Dust must not slip round the filter of a small vacuum cleaner. Seal the filter's lower face to the plastic tub it lies in.

The filter is 79.6 x 57 mm with 6 mm corners and a solid rim 3.2 mm wide. The tub is 0.2 mm larger all round. Its ledge lies 1.4 mm below the filter and ends at an opening of 73.2 x 50.6 mm. Where ledge and tub wall meet, the corner has a radius of 0.8 mm.

The pressure across the seal is at most 800 Pa. When the tub's cover is off, only a light snap-in frame holds the filter down, so the seal may push back with no more than about 5 N. The owner changes the filter now and then; the seal stays in the tub. Yearly need: 60,000.

The seal has to press harder than 800 Pa but push back with less than 5 N. Soft foam that gives 4 kPa when squeezed by a third does both: five times the air's pressure, and 4 kPa on about 650 mm² is 2.6 N.

The ring is cut from 2 mm self-adhesive sheet, which the 1.4 mm gap squeezes by 30 %. The adhesive holds it on the ledge when the filter comes out.

Outside it measures 78.4 x 55.8 mm, which keeps it off the rounded corner at the tub's wall, so it lies flat. Inside it follows the opening, 73.2 x 50.6 mm, and blocks no filter area. That leaves a band 2.6 mm wide.

CAD program (CadQuery, mm):

```python
"""Filter gasket. x and y count from the middle of the vacuum cleaner, so the ring's centre lies at y = 66.25; z = 0 is the ledge."""

import cadquery as cq

THIN = 2
ROOT = 0.8
FOAM = 2
BIN_R = 8
FILTER = (79.6, 57, 10)
FILTER_Y = 66.25


def filter_plan(grow):
    return (
        cq.Sketch()
        .rect(FILTER[0] + 2 * grow, FILTER[1] + 2 * grow)
        .vertices()
        .fillet(BIN_R - THIN + grow)
        .reset()
    )


outer = filter_plan(0.2 - ROOT)
inner = filter_plan(-3.2)
thickness = FOAM

plane = cq.Workplane("XY", origin=(0, FILTER_Y, 0))
ring = (
    plane.placeSketch(outer)
    .extrude(thickness)
    .cut(cq.Workplane("XY", origin=(0, FILTER_Y, 0)).placeSketch(inner).extrude(thickness))
)

result = ring
```
